This plate closes the underside of a vacuum positioning stage and stands on a closed chamber floor. Datum: centre of its underside; R is radius in mm.

- Floor: M6 threads at R191.8, 22.7° each side of 60°, 180° and 300°; 6 mm dowels at R183.6, 67.5° and 307.5°.
- Base above: flats 200 mm out at 60°, 180° and 300°, arcs reaching 223 mm between; M6 threads at R200, 15° each side of 0°, 120° and 240°; M4 clearance holes at R188, 60°, 180° and 300°; 6 mm dowels at R204, ±142°.
- Connector plate, 129 mm across, 3 mm thick: M3 screws at R60, 60°, 180° and 300°.
- Six 4.5 mm leads leave below it toward 120°, held by a 62 mm wide clamp with M3 screws at R208, 17 mm each side.
- Load: 1500 N down, 400 N sideways.
- 10⁻⁹ mbar, no trapped air. The stage's own screws are bored through, and its dowels have a vent flat.
- 10 a year.

The plate is mostly a spacer with many holes, so I mill it from 6061 plate, nearly all from the top. The underside is faced last, and gets its counterbores, duct and grooves.

It is 12 mm thick. That sinks the M6 heads, 6 mm high, into 6.5 mm counterbores from below, and leaves 5.5 mm under them. Six pockets, 8.5 mm deep, take out weight between a 32 mm rim, a hub and 12 mm ribs.

A 112 mm hole with a ledge 7 mm up holds the connector plate and leaves room for the leads. They run out through a duct 64 mm wide and 7.5 mm high, whose 4.5 mm roof takes the clamp's threads.

Every closed space breathes. Pockets open into the middle through 6 x 3 mm grooves, and the counterbores through 1 mm deep grooves underneath. Fine grooves serve the dowel holes. Threaded holes breathe through the bored screws, so the six M6 into the floor must be bored through too.

Of the floor's two dowels, the one at 67.5° gets a round 6 H7 hole, and the one at 307.5° a slot 6 mm wide and 7.5 mm long, pointing at that hole. With two round holes, 318 mm apart, the plate couldn't be relied on to go down over both: an m6 dowel has at most 8 µm of play in them, and one degree between plate and floor already takes up 7.5 µm.

CAD program (CadQuery, mm):

```python
"""Sole plate. Carries the base. Its pockets and screw holes breathe through grooves into the well, and the leads leave under its back."""

import math
import cadquery as cq

PAIRS = (-60, 60, 180)
LEAD_IN = 0.4
DOWEL_FLOAT = 1.5  # the second of the floor's dowels only clocks: its slot is so much longer than wide
DOWEL_PRESS = 0.02  # a hole that holds its m6 dowel is reamed so much under size
DOWEL_VENT_W, DOWEL_VENT_DEPTH = 2, 0.5  # a groove in the joint face lets the air out of a dowel's blind holes
METRIC = {
    2: (0.4, 2.4, 4.4, 3.8, 1.5),
    2.5: (0.45, 2.9, 6, 4.5, 2),
    3: (0.5, 3.4, 6, 5.5, 2.5),
    4: (0.7, 4.5, 8, 7, 3),
    5: (0.8, 5.5, 9, 8.5, 4),
    6: (1, 6.6, 11, 10, 5),
    8: (1.25, 9, 15, 13, 6),
}
SOLE_T, SEAM = 12, 0.6
BASE_FLAT, BASE_ARC, BASE_ARC_R, BASE_CORNER_R = 200, 223, 300, 28
WELL_D = 130
MOUNT_U, MOUNT_V = 177, 74  # six plain holes, right through, for the chamber's M6, whose heads sit in the base
VALLEY_SCREW_U = 188
BASE_DOWEL_D = 6
BASE_DOWEL_L = 12
BASE_DOWEL_R = 204
BASE_DOWEL_ANGLE = 142
MOUNT_DOWEL_U = 182  # a slot and a round 6 H7 hole for the chamber's dowels
BASE_SCREW_R = 200
BASE_SCREW_ANGLE = 15
BASE_SCREW_Z = 6.5
SOLE_FLOOR, SOLE_RIM, SOLE_RIB, SOLE_HUB_R, SOLE_POCKET_R = 3.5, 32, 12, 74, 11
VENT_W, VENT_DEPTH, VENT_ANGLES, UNDER_VENT_DEPTH = 6, 3, range(30, 360, 60), 1
HATCH_D, LEDGE_Z = 112, 7  # room under the connector plate
DUCT_ANGLE, DUCT_W, DUCT_H = 120, 64, 7.5  # the leads' way out, under the back of the sole plate
CLAMP_U = 208
CLAMP_SCREW_V = 17
PANEL_SCREW_R = 60


def sin(angle):
    return math.sin(math.radians(angle))


def cos(angle):
    return math.cos(math.radians(angle))


def polar(radius, angle):
    return radius * cos(angle), radius * sin(angle)


def turned(angle, u, v=0):
    """The place (u, v) in a frame turned about the plate's axis."""
    return cq.Location((0, 0, 0), (0, 0, 1), angle) * cq.Location((u, v, 0))


BASE_DOWEL_TIGHT_D = BASE_DOWEL_D - DOWEL_PRESS
SIDES = (-1, 1)
MOUNTS = [turned(pair, MOUNT_U, side * MOUNT_V) for pair in PAIRS for side in SIDES]
MOUNT_DOWELS = [turned(pair, MOUNT_DOWEL_U, 2 * SOLE_RIB) for pair in PAIRS[:2]]
MOUNT_PITCH = (MOUNT_DOWELS[0].inverse * MOUNT_DOWELS[1]).toTuple()[0]  # from the slot to the round hole, in the slot's frame
BASE_SCREW_ANGLES = [pair + 180 + side * BASE_SCREW_ANGLE for pair in PAIRS for side in SIDES]
BASE_SCREWS = [turned(angle, BASE_SCREW_R) for angle in BASE_SCREW_ANGLES]
CLAMP_SCREWS = [turned(DUCT_ANGLE, CLAMP_U, side * CLAMP_SCREW_V) for side in SIDES]
VALLEY_SCREWS = [turned(pair, VALLEY_SCREW_U) for pair in PAIRS]
BASE_DOWELS = [turned(-side * BASE_DOWEL_ANGLE, BASE_DOWEL_R) for side in SIDES]
BASE_DOWEL_VENTS = [turned(-side * BASE_DOWEL_ANGLE, BASE_DOWEL_R - SOLE_RIB / 2) for side in SIDES]
PANEL_SCREWS = [turned(pair, PANEL_SCREW_R) for pair in PAIRS]
UNDER_VENT_START = HATCH_D / 4  # the grooves start inside the hatch, clear of each other
UNDER_VENTS = [turned(angle, (UNDER_VENT_START + BASE_SCREW_R) / 2) for angle in BASE_SCREW_ANGLES]


def drilled(places, d, depth):
    """Drills that go down from the top face."""
    return cq.Workplane("XY", origin=(0, 0, SOLE_T)).pushPoints(places).circle(d / 2).extrude(-depth)


def grooves(places, length, width, depth):
    """Grooves in the top face."""
    return cq.Workplane("XY", origin=(0, 0, SOLE_T)).pushPoints(places).rect(length, width).extrude(-depth)


def reamed(place, d, depth, blind=False):
    """H7 with a lead-in; a blind one is drilled deeper than the reamer goes."""
    points = [(0, 0), (d / 2 + LEAD_IN, 0), (d / 2, -LEAD_IN), (d / 2, -depth)]
    if blind:
        points += [(d / 2 - 0.1, -depth), (d / 2 - 0.1, -depth - 1), (0, -depth - 1)]
    else:
        points += [(0, -depth)]
    tool = cq.Workplane("XZ", origin=(0, 0, SOLE_T)).polyline(points).close().revolve(360, (0, 0), (0, 1))
    return cq.Workplane(obj=tool.val().moved(place))


def base_outline(inset=0):
    """Three flats, joined by three arcs, with sharp corners."""
    flat, arc_r, arc_centre = BASE_FLAT - inset, BASE_ARC_R - inset, BASE_ARC_R - BASE_ARC
    half = math.sqrt(arc_r**2 - (flat + arc_centre * cos(60)) ** 2) - arc_centre * sin(60)
    corner_r, corner_angle = math.hypot(flat, half), math.degrees(math.atan2(half, flat))
    outline = cq.Workplane("XY").moveTo(*polar(corner_r, PAIRS[0] - corner_angle))
    for pair in PAIRS:
        outline = outline.lineTo(*polar(corner_r, pair + corner_angle)).threePointArc(
            polar(BASE_ARC - inset, pair + 60), polar(corner_r, pair + 120 - corner_angle)
        )
    return outline.close()


plate = base_outline().extrude(SOLE_T).edges("|Z").fillet(BASE_CORNER_R).faces(">Z").chamfer(SEAM)

pockets = base_outline(SOLE_RIM).extrude(SOLE_T).cut(cq.Workplane("XY").circle(SOLE_HUB_R).extrude(SOLE_T))
for pair in PAIRS:
    rib = cq.Workplane("XY").box(3 * BASE_FLAT, SOLE_RIB, SOLE_T, centered=(True, True, False))
    pockets = pockets.cut(rib.rotate((0, 0, 0), (0, 0, 1), pair))
pockets = pockets.edges("|Z").fillet(SOLE_POCKET_R)
plate = plate.cut(pockets.translate((0, 0, SOLE_FLOOR)))

plate = (
    plate.cut(grooves([turned(angle, SOLE_HUB_R) for angle in VENT_ANGLES], 2 * SOLE_RIB, VENT_W, VENT_DEPTH))
    .cut(grooves([place * cq.Location((-SOLE_RIB, 0, 0)) for place in MOUNT_DOWELS], 2 * SOLE_RIB, VENT_W / 2, VENT_DEPTH))
    .cut(grooves(BASE_DOWEL_VENTS, SOLE_RIB, DOWEL_VENT_W, DOWEL_VENT_DEPTH))
    .cut(cq.Workplane("XY").pushPoints(UNDER_VENTS).rect(BASE_SCREW_R - UNDER_VENT_START, VENT_W).extrude(UNDER_VENT_DEPTH))
)

duct = cq.Workplane("XY").box(BASE_ARC_R, DUCT_W, DUCT_H, centered=(False, True, False))
plate = plate.cut(duct.rotate((0, 0, 0), (0, 0, 1), DUCT_ANGLE))

plate = plate.cut(drilled([(0, 0)], WELL_D, SOLE_T - LEDGE_Z)).cut(drilled([(0, 0)], HATCH_D, SOLE_T))

for d, places in ((METRIC[6][1], MOUNTS), (4, VALLEY_SCREWS), (3, PANEL_SCREWS), (3, CLAMP_SCREWS)):
    plate = plate.cut(drilled(places, d, SOLE_T))

# the base's screws come from below, their heads sunk to BASE_SCREW_Z
plate = plate.cut(drilled(BASE_SCREWS, METRIC[6][1], SOLE_T))
plate = plate.cut(cq.Workplane("XY").pushPoints(BASE_SCREWS).circle(METRIC[6][2] / 2).extrude(BASE_SCREW_Z))

for place in BASE_DOWELS:
    plate = plate.cut(reamed(place, BASE_DOWEL_TIGHT_D, BASE_DOWEL_L / 2, blind=True))

dowel_slot = (
    cq.Workplane("XY")
    .pushPoints([MOUNT_DOWELS[0]])
    .slot2D(DOWEL_FLOAT + BASE_DOWEL_D, BASE_DOWEL_D, math.degrees(math.atan2(MOUNT_PITCH[1], MOUNT_PITCH[0])))
    .extrude(SOLE_T)
)
plate = plate.cut(dowel_slot).cut(reamed(MOUNT_DOWELS[1], BASE_DOWEL_D, SOLE_T))

result = plate
```
